- Turning body of a telescope mount, holding both drives. Datum: polar axis y = z = 0, drive face x = 0, pole towards -x.
- Drive rings on the x = 0 face and on top (x = -39.5, z = 38): 58 mm spigots 2 mm deep, eight M3 screws on 64 mm circles, reaching 5 mm in. Tipping: 12 N m.
- Top motor: 42.3 mm square, down to z = 8. Second motor: same square, centred y = 17, z = -23.3. Its bracket's 7 mm tongue slides 3 mm along z in the +y wall at x = -17, to tighten the belt to the polar drive.
- Board: 55.7 x 76.5 x 1.6 mm, 13 mm inside the -y face, plugs behind, inserted last from below. Standoffs at x = -12 and -57.5.
- Button and sockets near x = -15: z = 25.5 (button, ø7.6), 15 (3.2 x 9), 2.5 (ø6), -13.2 (16 x 13.6), -31.5 (ø7.6). Three lamps behind 2 mm holes at x = -7: z = 21, -3.5 and -24.
- Laser, ø8, through the pole wall on the axis. Three M2 screws on a 15 mm circle aim its holder from outside, heads sunk 2 mm.
- Aerial socket, ø6.35, through the +y wall at x = -50, z = 15.
- Cover at z = -47, four M3 screws.
- 400 a year, no dies.

One open side is enough, because the drives bolt on from outside and the board slides in last. So the housing is a deep box milled from 6061 billet and anodised, with the fits masked.

The width of 83 mm comes from the second motor and the board. The motor lies just inside the +y wall, and the board clears the top motor by nearly 6 mm. The side walls are 3 mm. The top and pole walls are 6 mm, and the drive face is 4.5 mm, enough thread for the M3 screws: 12 N m on eight of them pulls the worst with about 94 N.

Large inside radii of 10.2 mm let a stout cutter reach the bottom. Beside the drive face they tighten to 6.2 mm in the lower part, to give two standoffs a flat seat. The pole-side corners keep extra metal for the cover's screws.

Both 58 mm seats are bored. A slot in the +y wall guides the bracket's tongue.

The model, in CadQuery:

```python
"""Housing."""

import math
import cadquery as cq

PITCH = {2: 0.4, 3: 0.5, 4: 0.7, 5: 0.8, 6: 1, 12: 1.75}
CLEAR = {2: 2.4, 3: 3.4, 4: 4.5, 5: 5.5, 6: 6.6}
COUNTERBORE = {2: 4.4, 3: 6, 5: 9, 6: 12}
GEAR_PCD = 64
GEAR_SCREWS = 8
SPIGOT_D = 58
BODY_L, BODY_W, BODY_TOP, BODY_BOTTOM, BODY_R, BODY_CORNER, BODY_EDGE, FACET = 79, 83, 38, -47, 17, 2, 1.5, 13.5
DEC_X = -BODY_L / 2
RA_WALL, SIDE_WALL, FRONT_WALL, TOP_WALL, ROOM_CUT, ROOM_R, TIGHT_R, TIGHT_Z = 4.5, 3, 6, 6, 9.3, 10.2, 6.2, 11.7
END_THREAD = 8.5
END_SCREWS = [(x, side * y) for x, y in ((-3.3, 37.5), (-71.6, 34.1)) for side in (-1, 1)]
PORT_X = -15
BUTTON_AT, USB_AT, JACK_AT, MODULAR_AT, POWER_AT = (PORT_X, 25.5), (PORT_X - 1, 15), (PORT_X, 2.5), (PORT_X, -13.2), (PORT_X, -31.5)
BUTTON_D, JACK_D, POWER_D, USB, MODULAR, MODULAR_R, PORT_PLAY = 7.6, 6, 7.6, (3.2, 9), (16, 13.6), 1.1, 0.4
ROUND_PORTS = [(BUTTON_AT, BUTTON_D + 2 * PORT_PLAY), (JACK_AT, JACK_D + PORT_PLAY), (POWER_AT, POWER_D + PORT_PLAY)]
LAMP_D, LAMPS = 2, [(-7, z) for z in (21, -3.5, -24)]
BOARD_SCREWS, SCREW_SINK = [(-12, 9), (-12, -24), (-57.5, 26.5), (-57.5, -41.5)], 1.5
STANDOFF_L = 10
PORT_H = STANDOFF_L + SIDE_WALL
LASER_HOLE = 8.6
HOLDER_PCD = 15
HOLDER_SINK = 2
AERIAL_AT = (-50, 15)
SMA_HOLE = 6.5
BELT_CENTRES = 28.852
RA_MOTOR_X, RA_MOTOR_Y = -28.5, 17
RA_MOTOR_Z = -math.sqrt(BELT_CENTRES**2 - RA_MOTOR_Y**2)
FOOT_PITCH = 13
FOOT_Z = 11.5
TONGUE_W = 7
TAKE_UP = 0.8
SLACK = 2.2
SLOT_Z = RA_MOTOR_Z + (SLACK - TAKE_UP) / 2


def polar(r, angle):
    return r * math.cos(math.radians(angle)), r * math.sin(math.radians(angle))


def circle_of(pcd, count, start=0):
    return [polar(pcd / 2, start + k * 360 / count) for k in range(count)]


GEAR_HOLES = circle_of(GEAR_PCD, GEAR_SCREWS, 180 / GEAR_SCREWS)
HOLDER_HOLES = circle_of(HOLDER_PCD, 3, 60)


def tapped(body, face, points, d, depth):
    """A blind thread, with two pitches of core hole under it."""
    return (
        body.copyWorkplane(face)
        .pushPoints(points)
        .circle(d / 2)
        .cutBlind(depth)
        .pushPoints(points)
        .circle((d - PITCH[d]) / 2)
        .cutBlind(depth + 2 * PITCH[d])
    )


def room(r, top):
    return (
        cq.Workplane("XY", origin=(-BODY_L + FRONT_WALL, 0, BODY_BOTTOM))
        .box(BODY_L - RA_WALL - FRONT_WALL, BODY_W - 2 * SIDE_WALL, top - BODY_BOTTOM, centered=(False, True, False))
        .edges("|Z and <X")
        .chamfer(ROOM_CUT)  # leaves metal for the cover's screws
        .edges("|Z")
        .filter(lambda e: e.Center().x < DEC_X)
        .fillet(ROOM_R)
        .edges("|Z and >X")
        .fillet(r)
    )


bottom = cq.Workplane("XY", origin=(0, 0, BODY_BOTTOM))
top_face = cq.Workplane("XY", origin=(DEC_X, 0, BODY_TOP))
port_side = cq.Workplane("XZ", origin=(0, -BODY_W / 2, 0))
motor_side = cq.Workplane("XZ", origin=(0, BODY_W / 2, 0))
ra_face = cq.Workplane(cq.Plane(origin=(0, 0, 0), xDir=(0, 0, -1), normal=(1, 0, 0)))
front_face = cq.Workplane(cq.Plane(origin=(-BODY_L, 0, 0), xDir=(0, 0, 1), normal=(-1, 0, 0)))

housing = (
    cq.Workplane("XY", origin=(-BODY_L, 0, BODY_BOTTOM))
    .box(BODY_L, BODY_W, BODY_TOP - BODY_BOTTOM, centered=(False, True, False))
    .edges("|Z and <X")
    .fillet(BODY_R)
    .edges("|Z and >X")
    .chamfer(BODY_CORNER)
    .edges(">Z")
    .chamfer(BODY_EDGE)
)
for side in (-1, 1):  # a facet on both upper corners at the drive face
    facet = cq.Plane(origin=(-FACET, side * BODY_W / 2, BODY_TOP), normal=(1, side, math.sqrt(2)))
    housing = housing.cut(cq.Workplane(facet).rect(2 * BODY_L, 2 * BODY_L).extrude(BODY_L))

housing = housing.cut(room(ROOM_R, BODY_TOP - TOP_WALL))
housing = housing.cut(room(TIGHT_R, TIGHT_Z))  # flat seats for the standoffs

for seat in (top_face, ra_face):
    housing = (
        housing.copyWorkplane(seat)
        .circle(SPIGOT_D / 2)
        .pushPoints(GEAR_HOLES)
        .circle(3 / 2)  # M3
        .cutBlind(-TOP_WALL - 1)
    )

for at, d in ROUND_PORTS:
    housing = housing.copyWorkplane(port_side).pushPoints([at]).circle(d / 2).cutBlind(-PORT_H)
modular = cq.Sketch().rect(MODULAR[0] + PORT_PLAY, MODULAR[1] + PORT_PLAY).vertices().fillet(MODULAR_R + PORT_PLAY / 2)
housing = (
    housing.copyWorkplane(port_side)
    .pushPoints([USB_AT])
    .slot2D(USB[1] + PORT_PLAY, USB[0] + PORT_PLAY, 90)
    .cutBlind(-PORT_H)
    .pushPoints([MODULAR_AT])
    .placeSketch(modular)
    .cutBlind(-PORT_H)
    .pushPoints(LAMPS)
    .circle(LAMP_D / 2)
    .cutBlind(-PORT_H)
    .pushPoints(BOARD_SCREWS)
    .cboreHole(CLEAR[2], COUNTERBORE[2], SCREW_SINK, SIDE_WALL + 1)
)

housing = (
    housing.copyWorkplane(motor_side)
    .pushPoints([(RA_MOTOR_X + FOOT_Z, SLOT_Z)])
    .slot2D(FOOT_PITCH + TAKE_UP + SLACK + TONGUE_W, TONGUE_W, 90)  # the bracket slides to tighten the belt
    .cutBlind(SIDE_WALL + 1)
    .pushPoints([AERIAL_AT])
    .circle(SMA_HOLE / 2)
    .cutBlind(SIDE_WALL + 1)
)

housing = (
    housing.copyWorkplane(front_face)
    .pushPoints([(0, 0)])
    .hole(LASER_HOLE, FRONT_WALL)
    .pushPoints(HOLDER_HOLES)
    .cboreHole(CLEAR[2], COUNTERBORE[2], HOLDER_SINK, FRONT_WALL)
)

housing = tapped(housing, bottom, END_SCREWS, 3, END_THREAD)

result = housing
```
